- The lug fixes a bolted aluminium rack lengthwise on a welded chassis. The rack's other screws sit in slots and only clamp.
- It is welded to the front edge of a 4 mm thick steel shoe. The rack's 40 mm high profile lies on that shoe, its front face level with the shoe's edge.
- An M5 × 8 screw goes through the lug into a slot nut. The slot's centre is 14 mm above the shoe's underside.
- Load: the rack and its cargo, about 25 kg, push forward at 1 g in hard braking. Two lugs share this, 125 N each.
- Steering bolts pass 3 mm below the shoe, so nothing may hang lower than 2 mm beneath it.
- Outdoor use. Yearly need: 20.

A flat plate does this job: the profile's front face comes to rest against it, and one screw keeps it there. I laser-cut it from 3 mm S235, which welds to the shoe.

The plate is 20 mm wide and 26 mm high. Its lower edge is level with the shoe's underside, so it stays clear of the steering. The 5.5 mm hole sits 14 mm up, on the slot's centre. Above the shoe, 125 N acts at a height of 10 mm and bends a section of 20 × 3 mm: 1,250 / 30 = 42 MPa, well under the yield of 235 MPa. An M5 × 8 screw still reaches 5 mm past the plate into the nut.

The top corners have a radius of 4 mm, and tumbling takes the edge off before welding. The coat comes with the frame.

The model, in FreeCAD:

```python
"""Bearer lug."""

import FreeCAD as App
import Part
from FreeCAD import Vector

PROFILE = 20  # 20 series T-slot, 6 mm slot, M5 nuts
CLEAR = {2: 2.4, 3: 3.4, 4: 4.5, 5: 5.5, 6: 6.6, 8: 9}
SHOE = (40, 60, 4)
LUG = (20, 26, 3)

a, b, t = LUG
part = Part.makeBox(a, b, t, Vector(-a / 2, 0, 0))
corners = [
    e for e in part.Edges
    if e.BoundBox.ZLength > t / 2 and e.CenterOfMass.y > b / 2
]
part = part.makeFillet(4, corners)
hole = Part.makeCylinder(CLEAR[5] / 2, t, Vector(0, SHOE[2] + PROFILE / 2, 0))

result = part.cut(hole)
Part.show(result)
```
